- The adjustable tip of a hydraulic ram. It pushes a machine tool's steel drawbar with up to 50.3 kN, and 503 N sideways.
- It meets the drawbar's flat end at about 28 mm/s, for a million tool changes or more.
- Datum: the end of the ram's rod. The contact face must be adjustable from 24.3 to 34.3 mm in front of it.
- The rod has an M16 x 1.5 thread, 32 deep, in a hole drilled to 36.
- A full M16 x 1.5 nut, 24 across flats and 14.8 high, jams against the rod's end and carries the push. Its spanner comes on from the front.
- Around it is a 50 mm opening. Oil and coolant mist.
- One per cylinder, 600 a year.

An adjusting screw with a head does the whole job. At 52 mm long it reaches 27.7 mm into the rod at the short setting, clear of the thread's end. At the long one it still has about 16.6 mm engaged, one diameter.

The head is a 19 mm hexagon, 7 high, with its corners turned to 21. It is smaller than the nut, so the nut's spanner passes over it. The face is 18 mm across: 50,300 / 254 = 198 MPa on the drawbar. Repeated blows at that pressure call for a hardened face.

Behind the head, a relief 2.5 wide lets the thread run out. It leaves a 13.8 mm neck with 1 mm radii: 336 MPa from the push and about 19 from the side load. Quenched and tempered 42CrMo4 yields at more than twice that.

It is turned from bar, the hexagon milled, then hardened and blackened.

The model, in build123d:

```python
"""Striker. Its contact face lies on z = 0 and its thread points to +z; the rod's end is at z = 24.3 to 34.3, by the setting."""

from build123d import *

RELIEF_W = 2.5
RELIEF_STEP = 1.1
RELIEF_R = 1
STRIKER_THREAD, STRIKER_L = 16, 52
STRIKER_AF = 19  # the lock nut's spanner clears this hexagon
STRIKER_HEAD_D, STRIKER_HEAD_H, STRIKER_FACE_D, STRIKER_BEVEL = 21, 7, 18, 1
UP = (Align.CENTER, Align.CENTER, Align.MIN)
CUT = Mode.SUBTRACT


def disc(d, z, h, mode=Mode.ADD):
    with Locations((0, 0, z)):
        Cylinder(d / 2, h, align=UP, mode=mode)


def turned(outline, mode=Mode.ADD):
    """Revolves an outline of (radius, z) about the axis."""
    with BuildSketch(Plane.XZ) as section:
        Polygon(*outline, align=None)
    revolve(section.sketch, Axis.Z, mode=mode)


def ring(bore, d, z, h, mode=Mode.ADD):
    turned([(bore / 2, z), (d / 2, z), (d / 2, z + h), (bore / 2, z + h)], mode)


def rims(piece, *places):
    """The round edges at each (diameter, z)."""
    return [e for e in piece.edges().filter_by(GeomType.CIRCLE) for d, z in places
            if abs(2 * e.radius - d) < 0.001 and abs(e.arc_center.Z - z) < 0.001]


with BuildPart() as striker:
    turned([(0, 0), (STRIKER_FACE_D / 2, 0), (STRIKER_HEAD_D / 2, STRIKER_BEVEL),
            (STRIKER_HEAD_D / 2, STRIKER_HEAD_H), (0, STRIKER_HEAD_H)])
    with BuildSketch():
        RegularPolygon(STRIKER_AF / 2, 6, major_radius=False)
    extrude(amount=STRIKER_HEAD_H, mode=Mode.INTERSECT)
    disc(STRIKER_THREAD, 0, STRIKER_L)
    chamfer(rims(striker, (STRIKER_THREAD, STRIKER_L)), RELIEF_STEP)
    root = STRIKER_THREAD - 2 * RELIEF_STEP
    ring(root, STRIKER_AF, STRIKER_HEAD_H, RELIEF_W, CUT)
    fillet(rims(striker, (root, STRIKER_HEAD_H), (root, STRIKER_HEAD_H + RELIEF_W)), RELIEF_R)

result = striker.part
```
